Inside a drone's box beam, rain and dust must be kept from passing along the leads into an electronics bay, and the leads must be held so that they don't chafe. The beam is 35 x 65 mm inside. From the middle of that opening, x across and z up, four 6.5 mm leads pass at x = 5, z = ±4.1 and ±12.3; two of 3 mm at x = 13, z = ±2.5; and one of 4 mm at x = -7, z = 0. The beam's end is open only until a corner block is bonded into it; the leads are drawn in after that, through slots 40 mm high in the beam's side, and then get their end fittings. One is needed per aircraft, 120 a year, outdoors to IP55.

Seven leads of three sizes must be sealed in one opening, and none of them moves in use. A flat wall of 4 mm rubber does this without a separate gland for each lead. Every hole is drawn 0.5 mm smaller than its lead. The laser's cut in such rubber and the lead's diameter can each be about 0.2 mm out, so a hole only 0.1 mm smaller may come 0.3 mm too wide, and then it neither seals nor holds; 0.5 mm leaves at least 0.1 mm of grip. The narrowest web, between two 6 mm holes, is 2.2 mm.

The outline is the beam's full 35 x 65 mm opening, and sealant closes the edge. Since the end fittings come later, the holes can stay closed rings with no slits that could leak; the bung is set in the beam before the corner block closes its end, and the bare leads are then drawn through it. At 120 a year it is cut from sheet by laser, which needs no mould.

CAD program (FreeCAD, mm):

```python
"""Left front beam bung, drawn flat: y here is the brief's z, and the thickness runs along z."""

import FreeCAD as App
import Part
from FreeCAD import Vector

MID = 620  # height of the frame's middle and of the arms
HALF_W = 205
BEAM_H, BEAM_W, BEAM_WALL = 70, 40, 2.5
BUNG_T = 4
BUNG_GRIP = 0.5  # the laser's cut and the lead's diameter can each be 0.2 out
SIDE_BEAM_X = HALF_W - BEAM_W / 2
POWER_D = 6.5
SIGNAL_D = 3
AUX_D = 4
POLES_BY_HEIGHT = ((0, -12.3), (1, -4.1)), ((0, 12.3), (1, 4.1))  # for the upper and the lower controller: minus or plus, and the height in the arm
BEAM_SIGNAL_Z = (-2.5, 2.5)
FEED_X, RIBBON_X, SIGNAL_X = 178, 190, 198  # side by side in a side beam
AUX_Z = (MID, MID + 9)  # forward: a power board's lead on each side, and on the right the packs' signal lead over it
RIBBON = [z for pair in POLES_BY_HEIGHT for _, z in pair]


def lead_holes(x, heights, d):
    """One for each lead, tight on it."""
    return [Part.makeCylinder((d - BUNG_GRIP) / 2, BUNG_T, Vector(x, z, 0)) for z in heights]


heights = AUX_Z[:1]
d = AUX_D

width, height = BEAM_W - 2 * BEAM_WALL, BEAM_H - 2 * BEAM_WALL
bung = Part.makeBox(width, height, BUNG_T, Vector(-width / 2, -height / 2, 0))
holes = lead_holes(RIBBON_X - SIDE_BEAM_X, RIBBON, POWER_D)
holes += lead_holes(SIGNAL_X - SIDE_BEAM_X, BEAM_SIGNAL_Z, SIGNAL_D)
holes += lead_holes(FEED_X - SIDE_BEAM_X, [z - MID for z in heights], d)

result = bung.cut(holes)
Part.show(result)
```
